The dust bin of a cleaning robot leaks at its lid unless something closes the gap. That something is yours.

The bin's inner wall is a rounded rectangle, 120.4 × 46.6 mm at the rim with 6.2 mm corners, narrowing downward by 1° a side. The lid lies flat on the rim. A lip under it, 117.2 × 43.4 mm at the top with 4.6 mm corners and the same 1° taper, reaches 4 mm down into the bin.

The robot's own fan holds 2.5 kPa of vacuum in the bin; emptying can bring up to 18 kPa for a few seconds. The lid is pushed on by hand and held by two light snaps, so the seal must not need much force or push the lid off. It should stay with the lid. Fine dust, and rinsing now and then. 50,000 a year.

The gap between lip and wall is 1.6 mm all round, and the snaps are light. I therefore seal sideways against the wall, where the squeeze does not lift the lid.

The seal is a ring of closed-cell EPDM sponge, moulded with a skin, that fits the lip and is glued to the lid. At the top it is 2.0 mm thick, so the wall squeezes it by 0.4 mm, a fifth. That is enough to follow small errors of the mouldings.

Its outer face slopes inward by 10°. At the bottom, 4 mm down, it is only about 1.4 mm thick and enters the bin without touching. The squeeze comes on over the last part of the push, so the edge does not roll under.

In solid EPDM the ring is too stiff for a light push. At 50 Shore A (about 2.5 MPa), a mean squeeze of 11% on a band 2.5 mm high and 323 mm long presses on the wall with some 220 N. With a friction of 0.5 the hand must then push with about 110 N, unless the bin's walls spread first. I therefore chose the sponge, in a grade of 35 to 60 kPa at 25% squeeze. The same shape then needs about 10 N. At the top, where it is squeezed by a fifth, it still presses on the wall with some 28 to 48 kPa, more than the 18 kPa of emptying.

The wedge also draws easily from its mould, which parts at the flat top face. The flash then lies along the top outer edge, where the squeeze is greatest, so it must be trimmed flush. EPDM keeps its spring when wet, and the closed cells take up hardly any water, even where the trimming cuts the skin.

The model, in build123d:

```python
"""Bin seal, moulded in closed-cell EPDM sponge with a skin."""

from functools import cache
from build123d import *

DRAFT, SHOW_DRAFT = 0.6, 1.0  # hidden faces, faces that show
DECK_Z = 82.0
BIN_X = 62.0
BIN_Y = (19.8, 70.0)
BIN_WALL = 1.8


def rect(x0, x1, y0, y1, r=0):
    with BuildSketch() as sketch:
        with Locations(((x0 + x1) / 2, (y0 + y1) / 2)):
            if r:
                RectangleRounded(abs(x1 - x0), abs(y1 - y0), r)
            else:
                Rectangle(abs(x1 - x0), abs(y1 - y0))
    return sketch.sketch


def rise(sketch, z0, z1, draft=DRAFT, mode=Mode.ADD, on=Plane.XY):
    """Extrudes a sketch, or a list of them, from z0 to z1, narrowing toward z1."""
    faces = [f if f.normal_at().Z > 0 else -f for s in (sketch if isinstance(sketch, list) else [sketch]) for f in s.faces()]
    solids = extrude(faces, abs(z1 - z0), taper=draft, mode=Mode.PRIVATE).solids()
    add([on.location * Pos(0, 0, z0) * (s if z1 > z0 else s.mirror(Plane.XY)) for s in solids], mode=mode)


def sink(sketch, z0, z1, draft=DRAFT, on=Plane.XY):
    rise(sketch, z0, z1, draft, Mode.SUBTRACT, on)


def bin_plan(inset):
    return rect(-BIN_X + inset, BIN_X - inset, BIN_Y[0] + inset, BIN_Y[1] - inset, 8 - inset)


BIN_LIP = BIN_WALL + 1.6


@cache
def make_bin_seal():
    """A wedge round the lid's lip, squeezed by a fifth. It is drawn in its place in the robot: z points up, the bin's rim is at z = 82 and the bin's middle at x = 0, y = 44.9."""
    with BuildPart() as seal:
        rise(bin_plan(BIN_WALL - 0.4), DECK_Z, DECK_Z - 4, 10)
        sink(bin_plan(BIN_LIP), DECK_Z, DECK_Z - 4, SHOW_DRAFT)
    return seal.part


result = make_bin_seal()
```
